The evaporation tube of a gas chromatograph must be evenly hot along its length. This part passes the heat of two cartridges into it. The datum is the part's lower face, on the tube's axis.

- Slides over a tube of 12 mm, between a nut at 0 and a flange at 51 mm.
- The needle's tip stops at 49 mm, and the tube must be hot there too.
- Takes two cartridge heaters, 6 x 20 mm, 40 W each, one with a sensor, standing at the lower end. They must be held, and be replaceable.
- Their leads leave sideways at 25 mm.
- Stands in an insulating sleeve of 34 mm bore.
- Runs at up to 400 °C and carries no outside load.
- Quantity: 1,000 a year.

Even heat from two short cartridges calls for a good conductor. Aluminium 6061 does it. At 400 °C it loses its temper, but nothing loads it, and it is far from melting.

The block is a turned cylinder, 32 mm across and 50.7 long, so it reaches past the needle's tip and keeps 0.3 mm from the flange. The bore is 12.1 mm for an easy slide.

Two 6 mm holes, reamed for contact, run right through at 10.5 mm from the axis, one on each side. They leave 1.45 mm toward the tube and 2.5 mm outside. From each, a 3.5 mm side hole at 25 mm lets the leads out just above the cartridge, and an M3 hole at 17 mm takes a set screw that grips it.

The block weighs about 87 g, so 80 W warms it by roughly 1 K a second before losses.

The part in build123d (millimetres):

```python
"""Inlet heater block."""

import math
from build123d import *

def rect(u, v, r=0):
    """Outline of a rectangle over two spans; r is one radius, or one for each corner from the low left, anticlockwise."""
    return [(a, b, c) for (a, b), c in zip(((u[0], v[0]), (u[1], v[0]), (u[1], v[1]), (u[0], v[1])), r if isinstance(r, tuple) else (r,) * 4)]


def mid(span):
    return (span[0] + span[1]) / 2


def sign(way):
    return -1 if way[0] == "-" else 1


def grid(us, vs):
    return [(u, v) for u in us for v in vs]


CARTRIDGE = (6, 20)
INLET_Z = (392, 464)
INLET_FLANGE = 451
INLET_BLOCK_D, INLET_BLOCK_Z, INLET_HEATERS, INLET_LEADS_Z = 32, (INLET_Z[0] + 8, INLET_FLANGE), grid([0], (-10.5, 10.5)), 425  # it reaches above the needle's tip
CUT = Mode.SUBTRACT


def spot(axis, u, v, w):
    return Vector({"X": (w, u, v), "Y": (u, w, v), "Z": (u, v, w)}[axis[-1]])


def toward(way):
    return spot(way, 0, 0, sign(way))


def place(at, way="+Z", x=None):
    """A place whose z points along way, and whose x along x."""
    return Location(Plane(at, x_dir=toward(x or ("+Y" if way[-1] == "X" else "+X")), z_dir=toward(way)))


def contour(axis, outline, w):
    """The outline as a wire at height w, with its corners rounded."""
    points, radii = [spot(axis, *c[:2], w) for c in outline], [c[2] if len(c) > 2 else 0 for c in outline]
    if len(points) == 4 and all(abs((points[k] - points[k - 1]).length - 2 * radii[k]) < 1e-6 for k in range(4)):
        return Wire.make_circle(radii[0], Plane(place((points[0] + points[2]) / 2, axis[-1])))
    corners = []
    for before, p, after, r in zip([points[-1], *points], points, [*points[1:], points[0]], radii):
        a, b = (before - p).normalized(), (after - p).normalized()
        half = math.acos(max(-1, min(1, a.dot(b)))) / 2
        corners.append((p + a * (r / math.tan(half)), p + (a + b).normalized() * (r / math.sin(half) - r), p + b * (r / math.tan(half))) if r else (p, None, p))
    edges = []
    for (start, middle, end), (following, _, _) in zip(corners, [*corners[1:], corners[0]]):
        edges += [Edge.make_three_point_arc(start, middle, end)] if middle is not None else []
        edges += [Edge.make_line(end, following)] if (following - end).length > 1e-6 else []
    return Wire(edges)


def rods(axis, centres, d, span, mode=Mode.ADD):
    with Locations(*[place(spot(axis, u, v, mid(span)), axis[-1]) for u, v in centres]):
        Cylinder(d / 2, abs(span[1] - span[0]), mode=mode)


def holes(axis, centres, d, span):
    rods(axis, centres, d, span, CUT)


def turned(profile, mode=Mode.ADD):
    """A profile of corners (radius, z), revolved about z."""
    revolve(Face(contour("Y", profile, 0)), Axis.Z, mode=mode)


length = INLET_BLOCK_Z[1] - INLET_BLOCK_Z[0] - 0.3
with BuildPart() as heater:
    turned(rect((6.05, INLET_BLOCK_D / 2), (0, length)))
    holes("Z", INLET_HEATERS, CARTRIDGE[0], (0, length))
    for _, y in INLET_HEATERS:
        holes("Y", [(0, INLET_LEADS_Z - INLET_BLOCK_Z[0])], 3.5, (y, 2 * y))  # the cartridge's leads leave here
        holes("Y", [(0, CARTRIDGE[1] - 3)], 3, (y, 2 * y))

result = heater.part
```
